This part closes the inboard end of a rover wheel's drum, 400 mm inside, and carries the wheel on its inner hub. From its inboard face, which is flush with the drum's end, the hub's flange (256 mm across) seats 11 mm outboard; the hub's pilot is 207.8 mm across, and its eight M8 threads lie on a 232 mm circle. A loose rim flange is drawn against the inboard face by fifteen M8 screws on a 360 mm circle, and tyre air at up to 1.5 bar must not escape between the two. A tyre valve with an M10 × 1 thread sits at 150 mm radius. Behind it a boss, 20 mm wide, is welded airtight to disc and drum, and leads the air through the drum's wall into the tyre. The hub brings up to 7 kN radially and pulls outboard with up to 11 kN. Four are needed a year, for −40 °C.

Welding the disc into the drum distorts it, so the faces that must be true are left for afterwards. The blank is laser-cut from 15 mm 6061 plate, 399.6 mm across, which drops into the drum with 0.2 mm all round for the weld. The rim flange seals on the inboard face, so this is skimmed after welding, by 1 mm to the 14 mm drawn and flush with the drum's end. On the square edge drawn, the skim would take most of the weld, which also carries the wheel. The blank's inboard edge therefore needs a 4 mm bevel at 45 degrees, which is not drawn: filled with weld, it keeps 3 mm under the skimmed face, as much as the drum's wall.

The hub's seat is then cut on the welded drum: a recess 258 mm across and 3 mm deep, which leaves 11 mm of plate under the flange. It faces into the drum, so a disc cutter reaches it through the 208 mm bore. The drum thus stays in one set-up, and seat and bore come out true to each other.

The O-ring groove for the rim flange lies in the inboard face at 191 mm radius, between the screws at 180 mm and the edge. The tyre's air is stopped before it reaches the screw holes. It does reach the weld round the disc, which lies outside the O-ring, so that weld must be airtight all round, also after the skim. The valve's hole is threaded through the full 14 mm of plate, of which the valve fills 10.

The part in FreeCAD (millimetres):

```python
"""Drum disc. Its inboard face lies at z = 20, and z runs outboard."""

import math
import FreeCAD as App
import Part
from FreeCAD import Vector

DRUM_D, DRUM_T = 406, 3  # 16 inch bead seat; the drum would buckle at 9 bar in the tyre
STATIONS = 15
BEAD_IN = 20
HUB_PILOT = 208
HUB_SCREW_R = 116
HUB_SCREWS = 8
DISC_T = 14
HUB_D = 256
HUB_SEAT = 31
RIM_SCREW_R = 180
RIM_SEAL = (191, 2, 2.7, 1.5)
VALVE_R = 150
CLEAR = {3: 3.4, 4: 4.5, 5: 5.5, 6: 6.6, 8: 9, 10: 11, 12: 13.5}


def seal_groove(seal, z, way):
    """Groove in the face at z; way is 1 if the metal lies above that face."""
    r, _, wide, deep = seal
    base, axis = Vector(0, 0, z), Vector(0, 0, way)
    return Part.makeCylinder(r + wide / 2, deep, base, axis).cut(Part.makeCylinder(r - wide / 2, deep, base, axis))


def make_ring_plate(r, bore_r, thick, *circles):
    """A flat ring with bolt circles of (radius, count, hole) and, if wanted, the first one's angle."""
    holes = [Part.makeCylinder(bore_r, thick)]
    for radius, count, hole, *start in circles:
        first = start[0] if start else 0
        for i in range(count):
            a = math.radians(first + i * 360 / count)
            holes.append(Part.makeCylinder(hole / 2, thick, Vector(radius * math.cos(a), radius * math.sin(a), 0)))
    return Part.makeCylinder(r, thick).cut(holes)


def make_drum_disc():
    disc = make_ring_plate(DRUM_D / 2 - DRUM_T - 0.2, HUB_PILOT / 2, DISC_T, (HUB_SCREW_R, HUB_SCREWS, CLEAR[8]), (RIM_SCREW_R, STATIONS, 8, 180 / STATIONS), (VALVE_R, 1, 10))
    disc.translate(Vector(0, 0, BEAD_IN))
    disc = disc.cut(Part.makeCylinder(HUB_D / 2 + 1, DISC_T, Vector(0, 0, HUB_SEAT)))
    return disc.cut(seal_groove(RIM_SEAL, BEAD_IN, 1))


result = make_drum_disc()
Part.show(result)
```
